UV-C tubes stand in a ring between two level plates. Part of their light goes inward, and this part must send it back out while it shields the wiring in the middle.

- The plates are 228 mm apart. A 3 mm foam gasket lies at the top, to be squeezed by about 1 mm.
- Tubes: 16 mm thick, on a 250 mm circle.
- Four hexagon posts inside reach 81 mm from the centre.
- The lower plate has two slots, 8.8 × 1.8 mm, at a radius of 82 mm. The one 90 degrees from the back, on the left as seen from there, fixes the part's bearing. The other, at the front or the back, serves plates that are turned and stays empty.
- A ballast pack, 93 mm wide and 194 mm tall, must come out at the back. A curved door, 120 degrees by 208 mm, closes that opening with M3 screws 55 degrees either side of its middle and 80 mm above and below.
- It needs an earth connection.
- 150 a year.

Aluminium reflects UV-C far better than steel does, so the core is polished 5052. It is a tube of 1 mm sheet, 165 mm across. The inside radius of 81.5 mm just clears the posts, and the tubes keep over 30 mm of open space in front of the mirror.

It is cut flat, rolled and welded. The seam runs through the doorway, so only the 14 mm strips above and below it need welding. Hands reach through the doorway for the ballasts, and edges left as cut in 1 mm sheet would be sharp. So they are broken by 0.3 mm on both faces before the sheet is rolled, which leaves a flat of 0.4 mm between; the weld's ends at the doorway are dressed to match.

The doorway spans 80 degrees, a clear chord of about 105 mm for the 93 mm pack, and is 198 mm high. The door overlaps it all round. Clinch nuts take the door's screws, since no hand reaches behind.

The body is 226 mm high, so the foam squeezes to 2 mm and takes up errors in length. An 8 mm tab, 3 mm long, drops into the plate's left slot and turns the doorway to the back; in the other slot it would turn the doorway to a side. One 4 mm hole takes an earth stud.

CAD program (CadQuery, mm):

```python
"""Mirror core. It stands on the lower plate at z = 0, with its back toward +y; bearings are degrees from the front, -y, toward +x."""

import math

import cadquery as cq

TIER_PITCH = 240
WEB_T = 10
SKIN_T = 1
PLATE_T = WEB_T + 2 * SKIN_T
TIER_H = TIER_PITCH - PLATE_T
CORE_D, CORE_T = 165, 1
CORE_KEY_W, CORE_KEY_L, CORE_KEY_BEARING = 8, 3, 90  # a tab in a slot of the skin turns the door to the back
GASKET_T = 3
GASKET_SQUEEZE = 1
CORE_H = TIER_H - GASKET_T + GASKET_SQUEEZE
DOOR_Z = CORE_H / 2
DOORWAY_ANGLE, DOORWAY_H = 80, 198  # the three ballasts come out through it on their carrier
DOOR_SCREWS = [(side * 55, end * 80) for side in (-1, 1) for end in (-1, 1)]  # angle and height from the door's middle
CORE_STUD_BEARING = 110
STUD_Z = 200
EDGE_BREAK = 0.3  # on both faces of the doorway's edges, since hands reach through it
CLINCH = {3: (4.2, 6.3, 1.5), 4: (5.4, 7.9, 2), 5: (6.4, 8.7, 2), 6: (8.7, 11, 4)}  # self-clinching nuts: hole, body and its height


def around(bearing, radius, z):
    """A place on an upright cylinder, with z pointing outward and y up."""
    s, c = math.sin(math.radians(bearing)), math.cos(math.radians(bearing))
    return cq.Plane(origin=(radius * s, -radius * c, z), xDir=(c, s, 0), normal=(s, -c, 0))


def broken_edge(reach):
    """The section of the doorway's edge, this far to either side of the sheet's middle: radius, and how far the edge stands back there."""
    land = CORE_T / 2 - EDGE_BREAK
    return [((CORE_D - CORE_T) / 2 + r, abs(r) - land) for r in (-reach, -land, land, reach)]


# what is cut away, with its broken edges
ends = [(r, DOORWAY_H / 2 + back) for r, back in broken_edge(CORE_T)]
half = math.radians(DOORWAY_ANGLE / 2)
side = [
    (back * math.cos(half) + r * math.sin(half), r * math.cos(half) - back * math.sin(half))
    for r, back in broken_edge(2 * CORE_T)
]
sector = (
    cq.Workplane("XY")
    .polyline([*side, (0, CORE_D), *[(-x, y) for x, y in reversed(side)]])
    .close()
    .extrude(CORE_H)
)
doorway = (
    cq.Workplane("XZ", origin=(0, 0, DOOR_Z))
    .polyline([(r, -h) for r, h in ends] + [(r, h) for r, h in reversed(ends)])
    .close()
    .revolve(360, (0, 0, 0), (0, 1, 0))
    .intersect(sector)
)

key = (
    cq.Workplane("XY")
    .center(0, -CORE_D / 2)
    .rect(CORE_KEY_W, CORE_D)
    .extrude(-CORE_KEY_L)
    .rotate((0, 0, 0), (0, 0, 1), CORE_KEY_BEARING)
)
core = (
    cq.Workplane("XY", origin=(0, 0, -CORE_KEY_L))
    .circle(CORE_D / 2)
    .circle(CORE_D / 2 - CORE_T)
    .extrude(CORE_KEY_L + CORE_H)
    .rotate((0, 0, 0), (0, 0, 1), 90)
    .cut(cq.Workplane("XY").circle(CORE_D).extrude(-CORE_KEY_L).cut(key))  # all but the key
    .cut(doorway)
)
for angle, z in DOOR_SCREWS:
    place = around(180 + angle, CORE_D / 2, DOOR_Z + z)
    core = core.cut(cq.Workplane(place).circle(CLINCH[3][0] / 2).extrude(-2 * CORE_T))
core = core.cut(
    cq.Workplane(around(CORE_STUD_BEARING, CORE_D / 2, STUD_Z)).circle(4 / 2).extrude(-2 * CORE_T)
)

result = core
```
